This part carries a small servo motor on a robot's forearm and lets a fitter tension its toothed belt. The motor has a 60 mm square face, a 50 mm pilot 3 mm high, and four M5 screws on a 70 mm circle, which come from the motor's side and reach 5 mm beyond its flange.

The arm offers a flat recess 18 mm deep, 114 mm along the belt and 80 across, with a 70 by 66 window in the middle. Four M5 threads lie ±42 mm along the belt and ±28 mm across it. The belt runs over the plate on the side away from the motor, within 22 mm of the centreline. The motor must shift 2 mm either way, pulled with a spring balance, and then stay put under a shaft load of about 250 N. It works under a closed cover. 300 a year.

I need a flat, stiff carrier that can slide a little and then be clamped, so a laser-cut S235 plate does it, zinc plated. It measures 106 by 76 mm, which leaves 4 mm at either end of the recess for sliding.

The plate is 6 mm thick. The motor's screws reach 5 mm into it, a full diameter of thread, without coming out on the belt's side. A 50.3 mm hole centres the pilot.

Four slots, 6 mm wide with 4 mm between their end centres, let the motor move 2 mm each way. At ±28 mm the screw heads start 23.7 mm from the centreline, so they clear the belt and can be tightened with it in place. Even at a modest 3 kN a screw, friction holds 4 × 3,000 × 0.15 = 1,800 N against 250.

An M6 thread, drilled 5 mm, lies 43 mm from the middle on the end away from the driven pulley, and serves the spring balance. Its hook couldn't catch in a plain hole there. The window ends 35 mm from the middle, so the recess's floor closes the hole from behind, and the recess's end wall stands 18 - 6 = 12 mm above the plate, in the way of the pull. An M6 x 30 screw of class 8.8, turned in no further than the plate's underside, stands 24 mm out and takes the hook above the wall; it comes out again once the belt is tight.

The part in build123d (millimetres):

```python
"""Motor plate."""

import math
from functools import cache
from typing import NamedTuple
from build123d import *

class Thread(NamedTuple):
    pitch: float
    core: float
    clear: float
    head: float
    sink: float  # counterbore
    key: float


M = {3: Thread(0.5, 2.5, 3.4, 5.5, 6.5, 2.5), 4: Thread(0.7, 3.3, 4.5, 7, 8, 3), 5: Thread(0.8, 4.2, 5.5, 8.5, 10, 4),
     6: Thread(1, 5, 6.6, 10, 11, 5), 8: Thread(1.25, 6.8, 9, 13, 15, 6), 10: Thread(1.5, 8.5, 11, 16, 18, 8),
     12: Thread(1.75, 10.2, 13.5, 18, 20, 10), 16: Thread(2, 14, 17.5, 24, 32, 14)}


def polar(radius, angle):
    return radius * math.cos(math.radians(angle)), radius * math.sin(math.radians(angle))


def ring(pcd, count, first=None):
    """A bolt circle; the first hole lies half a step off the x axis unless its angle is given."""
    return [polar(pcd / 2, (180 / count if first is None else first) + 360 * k / count) for k in range(count)]


def corners(x, y):
    return [(x, y), (-x, y), (-x, -y), (x, -y)]


CENTRE = [(0, 0)]


class Frame(NamedTuple):
    """A servo motor's standard face, shaft, brake and encoder."""
    side: int
    pilot: int
    pilot_high: int
    pcd: int
    screw: int
    flange: int
    shaft: int
    shaft_long: int
    end_screw: int
    brake: int
    encoder: int

    @property
    def holes(self):
        return ring(self.pcd, 4)


FRAME_60 = Frame(60, 50, 3, 70, 5, 7, 14, 30, 5, 24, 22)
MOTOR_PLATE = (106, 76)
MOTOR_PLATE_T = 6
PLATE_SLOTS = corners(42, 28)
SLOT_RUN = 4
HOOK_X, HOOK_SCREW = -43, 6  # a spring balance pulls on a screw here while the belt is tensioned
CUTS = []
DOWN = (Align.CENTER, Align.CENTER, Align.MAX)


def note(kind, name, at, **sizes):
    CUTS.append(dict(kind=kind, name=name, at=at, **sizes))


def sunk(at, points, d, depth, above=0):
    with Locations(at.offset(above)), Locations(*points):
        Cylinder(d / 2, depth + above, align=DOWN, mode=Mode.SUBTRACT)


def tap(name, at, points, size, depth, through=False, drilled=0, above=0, fine=0):
    pitch, core = (fine, size - fine) if fine else M[size][:2]
    drilled = drilled or depth + (0 if through else 3 * pitch)
    note("tap", name, at, points=points, size=size, pitch=pitch, core=core, fine=fine, depth=depth, drilled=drilled, through=through, above=above)
    sunk(at, points, size, depth, above)
    if drilled > depth:
        sunk(at, points, core, drilled)


def holes(points, d):
    """Cut-outs in the sketch being drawn."""
    with Locations(*points):
        Circle(d / 2, mode=Mode.SUBTRACT)


def plate(outline, thick):
    note("blank", "outline", Plane.XY, outline=outline, thick=thick)
    extrude(outline, thick, dir=(0, 0, 1))


@cache
def make_motor_plate():
    top = Plane.XY.offset(MOTOR_PLATE_T)
    with BuildPart() as part:
        with BuildSketch(mode=Mode.PRIVATE) as outline:
            RectangleRounded(*MOTOR_PLATE, 6)
            holes(CENTRE, FRAME_60.pilot + 0.3)
            with Locations(*PLATE_SLOTS):
                SlotCenterToCenter(SLOT_RUN, M[5].clear + 0.5, mode=Mode.SUBTRACT)
        plate(outline.sketch, MOTOR_PLATE_T)
        tap("motor screws", top, FRAME_60.holes, FRAME_60.screw, MOTOR_PLATE_T, through=True)
        tap("hook screw", top, [(HOOK_X, 0)], HOOK_SCREW, MOTOR_PLATE_T, through=True)
    return part.part


result = make_motor_plate()
```
